- First gear of a toy's quiet reduction drive, fixed on the motor's shaft.
- It drives a plastic wheel of 40 teeth, module 0.5, 20° pressure angle, profile shift −0.3. Centres are 12.5 mm apart and the ratio is 4 to 1.
- From the motor's front face: a 6 mm bearing boss ends at 1.6 mm, the wheel lies from 3.9 to 5.9 mm, and the case's lid begins at 6.5 mm.
- The shaft is 2 mm, knurled, and 9.5 mm long.
- Speed up to 5,000 rpm; torque 0.7 mN m rated, 1.25 at stall.
- Greased, indoors. Yearly need: 100,000.

The ratio and the wheel call for 10 teeth, so the design is about strong roots and a sure grip on a thin shaft.

Ten teeth of standard form would be badly undercut. A profile shift of +0.3 thickens their roots, and with the wheel's −0.3 the centres stay at 12.5 mm. The root circle is 4.05 mm, which leaves 1.05 mm of wall round the bore.

The load is small: 1.25 mN m on a radius of 2.5 mm is 0.5 N. Moulded acetal carries that easily, runs quietly and needs little grease. A brass pinion would have to be machined.

The bore is 1.95 mm, pressed on the knurled 2 mm shaft, with a small flare to start it straight. The pinion is 4 mm wide, twice the wheel. Pressed to 2.1 mm from the motor's face, it covers the wheel at both sides and clears boss and lid by 0.5 and 0.4 mm, so the press depth may be 0.2 mm out either way.

The model, in build123d:

```python
"""Motor pinion. Its flared end, toward the motor, is z = 0 and lies 2.1 mm from the motor's front face; z points away from the motor."""

import math
from itertools import accumulate
from build123d import *

MODULE = 0.5
PINION_TEETH = 10
SHIFT = 0.3
BACKLASH = 0.05
MOTOR_PINION_W = 4


def spot(axes, *values):
    return Vector(*(values[axes.index(name)] for name in "xyz"))


def slope(degrees):
    return math.tan(math.radians(degrees))


def strokes(outline, grow=0.0):
    """An outline is a list of corners; a list between two corners holds the points of a curve. Gives each line or curve as its points, moved outward by grow."""
    points = [p for item in outline for p in (item if isinstance(item, list) else [item])]
    corners = [n for item, n in zip(outline, accumulate((len(i) if isinstance(i, list) else 1 for i in outline), initial=0)) if not isinstance(item, list)]
    turn = math.copysign(1, sum(a[0] * b[1] - a[1] * b[0] for a, b in zip(points, points[1:] + points[:1])))
    normals = [Vector(b[1] - a[1], a[0] - b[0]).normalized() * turn for a, b in zip(points, points[1:] + points[:1])]
    moved = [tuple(Vector(p) + (n + m) * (grow / (1 + n.dot(m))))[:2] for p, n, m in zip(points, normals[-1:] + normals, normals)]
    return [(moved + moved[:1])[a : b + 1] for a, b in zip(corners, corners[1:] + [len(points)])]


def edge_through(points):
    return Edge.make_line(*points) if len(points) == 2 else Edge.make_spline(points)


def spindle(profile, at, axes, half=0, grow=0.0):
    """A profile of (height, radius) revolved about the third axis; with half, only the part on that side along the second axis."""
    section = Face(Wire([edge_through([spot(axes, at[0] + (r if r > abs(grow) * 1.5 else 0), at[1], h) for h, r in stroke]) for stroke in strokes(profile, grow)]))
    hand = spot(axes, 1, 0, 0).cross(spot(axes, 0, 1, 0))
    return Solid.revolve(section, 180 if half else 360, Axis(spot(axes, *at, 0), hand * (half or 1)))


def pin(at, d, start, end, axes, draft=0.0, lead=0.0, half=0):
    """A round of diameter d at start that narrows toward end by the draft; lead chamfers its start (a boss), or flares it if negative (a hole)."""
    way, tip = math.copysign(1, end - start), d / 2 - abs(end - start) * slope(draft)
    mouth = [(start, d / 2 - lead), (start + way * abs(lead), d / 2)] if lead else [(start, d / 2)]
    return spindle([(start, 0), *mouth, (end, tip), (end, 0)], at, axes, half)


def teeth(count, shift, turn=0.0):
    """The outline of an involute gear, with a tooth on +x unless it is turned."""
    pitch, pressure = MODULE * count / 2, math.radians(20)
    base, tip, root = pitch * math.cos(pressure), pitch + MODULE * (1 + shift), pitch - MODULE * (1.25 - shift)
    involute = lambda r: math.tan(a := math.acos(min(base / r, 1))) - a
    half = lambda r: (MODULE * (math.pi / 2 + 2 * shift * math.tan(pressure)) - BACKLASH) / (2 * pitch) + involute(pitch) - involute(r)
    radii = [root + (tip - 0.03 - root) * k / 3 for k in range(4)]
    flank = lambda k, way: [Vector(r, 0).rotate(Axis.Z, turn + 360 * k / count + way * math.degrees(half(r))) for r in radii]
    edges = []
    for k in range(count):
        up, down = flank(k, -1), flank(k, 1)[::-1]
        edges += [Edge.make_spline(up), Edge.make_line(up[-1], down[0]), Edge.make_spline(down), Edge.make_line(down[-1], flank(k + 1, -1)[0])]
    return Face(Wire(edges))


with BuildPart() as pinion:
    extrude(teeth(PINION_TEETH, SHIFT, 180 / PINION_TEETH), amount=MOTOR_PINION_W)
    add(pin((0, 0), 1.95, 0, MOTOR_PINION_W, "xyz", lead=-0.2), mode=Mode.SUBTRACT)  # pressed on the motor's knurled 2 mm shaft

result = pinion.part
```
